In a drone's camera gimbal, this part turns with the pan motor and carries everything that hangs below it.

Datum: the pan axis, and the motor's lower face, z = 0; y toward the rear.

- Motor, 59.5 mm across: four M3 threads on a 30 mm circle. Its position must be adjustable by 0.2 mm.
- Six 5 mm pillars with M2.5 threads stand at z = 0 on a 35 mm radius, the first on the x axis.
- A slip ring, 12.4 mm across, passes up the axis; its flange below has three 2.8 mm holes on an 18 mm circle, for M2.5 screws.
- A post, 36 mm wide, tops out at z = −4, from y = 94 to 110, with M3 threads at y = 102, x = −10, 0 and 10.
- A 140 g battery, 31 × 70 mm, is strapped below.
- The hanging load, 35 N, doubled in gusts, acts in line with the pan axis.
- Room above: 40 mm.
- 500 a year.

The load enters at the post but acts on the pan axis, so the tail bends most near the post: 70 N × 91 mm = 6.4 N m at its last window. A flat 4 mm tail with that window would see 200 MPa and sag. Two ribs, 3 mm wide and 12 mm high, along its edges bring this down to 21 MPa. They start at y = 36, clear of motor and pillars.

It is milled from aluminium 6061-T6 plate, since 500 a year wouldn't repay a casting mould. The 4 mm floor fills the space between motor and post exactly. A 78 mm disc takes the motor and the six pillars, and the tail is as wide as the post.

The motor's holes are 3.5 mm for M3 screws, which allows 0.25 mm each way. The slip ring has a 12.5 mm hole and three M2.5 threads. Windows take out metal between the fixings, and the tail stays flat below for the battery.

The part in FreeCAD (millimetres):

```python
"""Pan arm. Origin under the pan motor: a floor for motor and pillars, with a ribbed tail that carries the post."""

from math import cos, radians, sin

import FreeCAD as App
import Part
from FreeCAD import Vector

STATOR_PCD = 30
STATOR_HOLE = 3.5
PAN_CAGE_R = 38.5
PAN_SPACER_R = 35
PAN_ARM_T, PAN_ARM_HALF, POST_Y, POST_T = 4, 18, 94, 16
SLIP_RING_PCD = 18


def polar(r, angle):
    return Vector(r * cos(radians(angle)), r * sin(radians(angle)), 0)


def ring_of(r, count, start=0):
    return [polar(r, start + 360 * k / count) for k in range(count)]


def upright(edge):
    box = edge.BoundBox
    return box.ZLength > 1 and box.XLength < 0.01 and box.YLength < 0.01


def oblong(u0, u1, v0, v1, z0, z1, r):
    """A block with rounded upright edges."""
    block = Part.makeBox(u1 - u0, v1 - v0, z1 - z0, Vector(u0, v0, z0))
    return block.makeFillet(r, [e for e in block.Edges if upright(e)])


def arc_slot(r, start, end, width, z0, z1):
    a, b, w = polar(r, start), polar(r, end), width / 2
    middle = (start + end) / 2
    arcs = [
        Part.Arc(polar(r + w, start), polar(r + w, middle), polar(r + w, end)),
        Part.Arc(polar(r + w, end), b + polar(w, end + 90), polar(r - w, end)),
        Part.Arc(polar(r - w, end), polar(r - w, middle), polar(r - w, start)),
        Part.Arc(polar(r - w, start), a + polar(w, start - 90), polar(r + w, start)),
    ]
    face = Part.Face(Part.Wire([arc.toShape() for arc in arcs]))
    face.translate(Vector(0, 0, z0))
    return face.extrude(Vector(0, 0, z1 - z0))


def holes(d, spots, z0, z1):
    return [Part.makeCylinder(d / 2, z1 - z0, p + Vector(0, 0, z0)) for p in spots]


STATOR_SCREWS = ring_of(STATOR_PCD / 2, 4, 45)
PAN_SPACERS = ring_of(PAN_SPACER_R, 6)
SLIP_RING_SCREWS = ring_of(SLIP_RING_PCD / 2, 3, 90)
POST_BOLTS = [Vector(x, POST_Y + POST_T / 2, 0) for x in (-10, 0, 10)]

w, end = PAN_ARM_HALF, POST_Y + POST_T

part = Part.makeCylinder(PAN_CAGE_R + 0.5, PAN_ARM_T, Vector(0, 0, -PAN_ARM_T))
part = part.fuse(oblong(-w, w, 0, end, -PAN_ARM_T, 0, 2)).removeSplitter()
part = part.makeFillet(8, [e for e in part.Edges if upright(e) and 20 < e.CenterOfMass.y < 50])

ribs = [oblong(x, x + 3, 36, end - 2, 0, 12, 1) for x in (-w, w - 3)]
part = part.multiFuse(ribs).removeSplitter()

lights = [arc_slot(26, a + 20, a + 40, 8, -PAN_ARM_T, 0) for a in (0, 120)]
lights += [arc_slot(26.5, a + 20, a + 40, 13, -PAN_ARM_T, 0) for a in (180, 240, 300)]
cuts = lights + [oblong(-12, 12, y, y + 21, -PAN_ARM_T, 0, 4) for y in (42, 70)]
cuts += holes(3.2, POST_BOLTS, -PAN_ARM_T, 0)
cuts += holes(STATOR_HOLE, STATOR_SCREWS, -PAN_ARM_T, 0)
cuts += holes(2.7, PAN_SPACERS, -PAN_ARM_T, 0)
cuts += holes(12.5, [Vector(0, 0, 0)], -PAN_ARM_T, 0)
cuts += holes(2.5, SLIP_RING_SCREWS, -PAN_ARM_T, 0)

result = part.cut(cuts).removeSplitter()
Part.show(result)
```
